One leg on each side joins the drone's frame to a skid and passes round the parcel box. Distances are from the aircraft's centreline, heights from the ground.

- Frame socket: horizontal round bore, 20.3 mm, from 56 to 90 mm out, at 296 mm height. A vertical 4 mm pin crosses it at 73 mm.
- Skid joint: the skid runs fore and aft at 212 mm out, 55 mm high. The joint takes a 20 mm round end that stops 11 mm short of the skid's axis and leans 5°, top inward. An M3 bolt crosses it, crosswise, 42 mm from that axis.
- Box: reaches 142 mm out and 260 mm up.
- Rotor: sweeps from 244 mm outward at 273 mm height.
- A latch guide clamps round the leg's outer corner and adds 27 N.

A hard landing puts 280 N upward on one skid, or 93 N on one end of it, 207 mm from the leg. Outdoor use. We need 800.

Both ends call for a 20 mm round, and the way between them turns two corners, so one bent tube does the job without a weld. The wall is 1.5 mm.

The hard landing decides the section. At the socket's mouth the lever is 212 − 90 = 122 mm, so the stress is 280 × 122 / 375 mm³ = 91 MPa. Landing on one end of the skid adds torsion but stays below that. 6061-T6 yields at about 276 MPa. The tube is bent in the T4 temper over a mandrel and aged afterwards, since T6 may crack in the bend.

It leaves the socket level, slopes down by 17° over the box, then turns down and outward by 5° to the skid. Both bends have a 44 mm radius, so one die serves. The upright run lies between box and rotor. A 4.1 mm hole takes the pin, inside the socket where the tube is supported, and a 3.4 mm hole the bolt.

The model, in build123d:

```python
"""Leg."""

import math
from build123d import *

SHORT_ROOT = 90
M3_CLEAR = 3.4
PIN_D = 4
BLOCK_L = 34
LEG_D = 20
LEG_WALL = 1.5
LEG_Z = 296
LEG_KINK, LEG_KNEE, LEG_SLOPE, LEG_SPLAY, LEG_BEND_R, LEG_GAP = 102, 193, 17, 5, 44, 11
SKID_Z = 55
KNEE_Z = LEG_Z - (LEG_KNEE - LEG_KINK) * math.tan(math.radians(LEG_SLOPE))
TRACK = LEG_KNEE + (KNEE_Z - SKID_Z) * math.tan(math.radians(LEG_SPLAY))
TEE_BOLT_Y = 42


def rod(d, a, b):
    return Solid.make_cylinder(d / 2, (Vector(b) - Vector(a)).length, Plane(a, z_dir=Vector(b) - Vector(a)))


def spot(place, x=0, y=0, z=0):
    return tuple((place * Pos(x, y, z)).position)


LEG_START = SHORT_ROOT - BLOCK_L
LEG_PIN_X = -BLOCK_L / 2
TEE_PLACE = Pos(TRACK, 0, SKID_Z) * Rot(0, -LEG_SPLAY, 0)
LEG_CORNERS = [(LEG_START, 0, LEG_Z), (LEG_KINK, 0, LEG_Z), (LEG_KNEE, 0, KNEE_Z), spot(TEE_PLACE, 0, 0, LEG_GAP)]


def leg_body(d, bore=0):
    with BuildPart(mode=Mode.PRIVATE) as leg:
        with BuildLine():
            FilletPolyline(*LEG_CORNERS, radius=LEG_BEND_R)
        with BuildSketch(Plane(LEG_CORNERS[0], z_dir=(1, 0, 0))):
            Circle(d / 2)
            if bore:
                Circle(bore / 2, mode=Mode.SUBTRACT)
        sweep()
    return leg.part


with BuildPart() as leg:
    add(leg_body(LEG_D, LEG_D - 2 * LEG_WALL))
    with Locations((SHORT_ROOT + LEG_PIN_X, 0, LEG_Z)):
        Hole(PIN_D / 2 + 0.05)
    add(rod(M3_CLEAR, *(spot(TEE_PLACE, s * LEG_D, 0, TEE_BOLT_Y) for s in (-1, 1))), mode=Mode.SUBTRACT)

result = leg.part
```
